Inside the valve chamber of a paint gun, one spring both closes the valve and loads the needle's packing. Your part stands between spring and packing.

Datum is the packing's front face; measure forward. The packing is soft PTFE, 2 mm long, in a 7 mm bore. That bore opens into an 11 mm chamber at 1.5 mm. The spring's end comes at 4 mm; it is 10.2 mm outside, 6.6 mm inside, and pushes with 114 N shut and 159 N open. A 1.6 mm needle wire slides 2.2 mm through the middle. A 3.4 mm sleeve on it comes as near as 16.8 mm.

The packing beds down with wear and must stay loaded, without creeping out past your part. It works in paint and solvent at 248 bar. We need 20,000 a year.

The part is a small stepped bush, turned from C360 brass in one set-up. Brass is kind to the needle if they touch.

Its rear end is a 6.9 mm ram that enters the packing bore with 0.05 mm a side, so the PTFE has almost nowhere to creep. The hole for the wire is 1.8 mm, 0.1 mm a side, for the same reason. On the ram's end face the spring alone gives about 3 MPa, and the paint adds its own pressure.

The ram is 2.5 mm long and the packing lies 1.5 mm inside its bore. The flange therefore stands 1 mm clear of the chamber's floor, and the ram can follow the packing as it wears. The flange is 10.7 mm across and 1.5 mm thick, to carry the whole coil. A 6.3 mm spigot, 3 mm long, centres the spring and stays well short of the sleeve.

The model, in CadQuery:

```python
"""Spring seat."""

import cadquery as cq

CHAMBER_D = 11
GLAND_D = 7
NEEDLE_D = 1.6
FLANGE_T = 1.5
SPRING_SPIGOT = 6.3
RAM_L = 2.5

bore = NEEDLE_D + 0.2

result = (
    cq.Workplane("XY")
    # its ram shuts the packing in
    .circle((GLAND_D - 0.1) / 2)
    .extrude(RAM_L)
    # flange
    .faces(">Z")
    .workplane()
    .circle((CHAMBER_D - 0.3) / 2)
    .extrude(FLANGE_T)
    .faces(">Z")
    .edges()
    .chamfer(0.2)
    # spring spigot
    .faces(">Z")
    .workplane()
    .circle(SPRING_SPIGOT / 2)
    .extrude(3)
    .faces(">Z")
    .edges()
    .chamfer(0.4)
    # needle bore
    .faces(">Z")
    .workplane()
    .hole(bore)
)
```
